Fixed toothed belts, along which robot carriages pull themselves, are drawn tight at both ends from 45 mm wide aluminium uprights. This part sits on the upright's face and takes the M5 draw screw, which pulls parallel to that face, toward the machine's middle. Measured from the upright's outer edge and face, the screw's axis lies 13.5 mm off the face, and the upright's slot for M5 nuts runs vertically 22.5 mm in from the edge. The belt is set to 130 N, and a carriage close to the end can add its full peak pull of 126 N. The foot must stay on the 45 mm face. Seven belts make fourteen parts a year.

The worst pull is 130 + 126 = 256 N, 12 mm above the middle of the foot's sheet, so the part has to resist 3.1 N m. A laser-cut and bent angle of 3.04 mm steel, 36 mm wide, does this. Its weakest section is across the two foot holes, where 38 mm³ of section modulus gives 80 MPa, a third of the yield.

The foot is 42 mm long and stays within the upright's width. Two 5.5 mm holes, 18 mm apart along the slot, keep the bracket from turning. The upright leg is 24 mm high, enough to seat the draw screw's head.

The draw screw's hole begins less than 5 mm from the end of the bend. Cut in the flat it would be pulled out of round, so it is drilled after bending. Zinc plating follows.

CAD program (CadQuery, mm):

```python
"""Belt bracket."""

import cadquery as cq

CLEAR = {3: 3.4, 4: 4.5, 5: 5.5, 6: 6.6, 8: 9, 12: 13.5}  # ISO 273 medium
PROFILE = 45
HALF = PROFILE / 2
BELT_POST_FACE = 49.5
THICK = 3.04
BELT_Y = 36
TENSIONER_W, TENSIONER_FOOT, TENSIONER_LEG, TENSIONER_PITCH = 36, 42, 24, 18
BELT_STAND = BELT_POST_FACE - BELT_Y

bracket = (
    cq.Workplane("XZ")
    .polyline([
        (0, 0),
        (TENSIONER_FOOT, 0),
        (TENSIONER_FOOT, THICK),
        (THICK, THICK),
        (THICK, TENSIONER_LEG),
        (0, TENSIONER_LEG),
    ])
    .close()
    .extrude(TENSIONER_W / 2, both=True)
    .edges(cq.selectors.NearestToPointSelector((THICK, 0, THICK)))
    .fillet(THICK)
    .edges(cq.selectors.NearestToPointSelector((0, 0, 0)))
    .fillet(2 * THICK)
)

foot_holes = (
    cq.Workplane("XY")
    .pushPoints([(HALF, -TENSIONER_PITCH / 2), (HALF, TENSIONER_PITCH / 2)])
    .circle(CLEAR[5] / 2)
    .extrude(THICK)
)
belt_hole = cq.Workplane("YZ").center(0, BELT_STAND).circle(CLEAR[5] / 2).extrude(THICK)

result = bracket.cut(foot_holes).cut(belt_hole)
```
